A robot's telescopic arm slides inside a drawn aluminium tube of 70 mm bore, tolerance H11. The rear end of the moving tube needs a slider that keeps it central and stops metal rubbing on metal.

The slider sits in a groove on the moving part: 61 mm in diameter and 18 mm wide, between a 67 mm flange and the end of the 65 mm moving tube. It can be slipped on before that tube is fitted.

The stroke is 400 mm at 40 mm/s. With the arm fully out and 15 kg in the gripper, the slider is pressed sideways against the bore with about 2.6 kN. Nobody will oil the bore, and it is closed to dirt. One per robot, 20 a year.

Running dry on aluminium points to PTFE, which needs no oil and will not score the bore. At this number I turn the ring from bar; no tool is needed.

It fills the groove: 61.05 mm bore and 18 mm length. Because it goes on before the moving tube, it can stay a closed ring without a split. The outside is 69.8 mm, which leaves 0.2 mm of play in the smallest permitted bore. The wall of 4.4 mm stands 1.4 mm proud of the flange, so the metal stays clear.

The side load gives 2,600 / (69.8 x 16.4) = 2.3 MPa on the projected area between the chamfers. That is a fair load for soft PTFE, bearable because the arm moves slowly and seldom stays fully out. Creep there should be watched in an endurance test.

Chamfers of 0.8 mm on the outer edges help it into the tube.

The model, in build123d:

```python
"""Guide ring."""

from build123d import *

TUBE_D = 80


def outline(*points, r=0):
    """A polygon; a third number at a corner is its radius, r that of all others."""
    with BuildSketch() as sketch:
        with BuildLine():
            Polyline(*[p[:2] for p in points], close=True)
        make_face()
        for x, y, radius in [(*p, r)[:3] for p in points]:
            if radius:
                fillet(sketch.vertices().sort_by_distance((x, y, 0))[0], radius)
    return sketch.sketch


def turned(*points):
    """A body of revolution about z from (diameter, z); a third number chamfers that corner."""
    p, profile = [Vector(q[0] / 2, q[1]) for q in points], []
    for k, q in enumerate(points):
        profile += [p[k] + (p[j % len(p)] - p[k]).normalized() * q[2] for j in (k - 1, k + 1)] if len(q) > 2 else [p[k]]
    revolve(Plane.XZ * outline(*[(v.X, v.Y) for v in profile]), Axis.Z)


def ring(bore, outside, start, end, edge=0):
    edges = (edge,) if edge else ()
    turned((bore, start), (outside, start, *edges), (outside, end, *edges), (bore, end))


with BuildPart() as slider:
    ring(61.05, TUBE_D - 10.2, 0, 18, 0.8)

result = slider.part
```
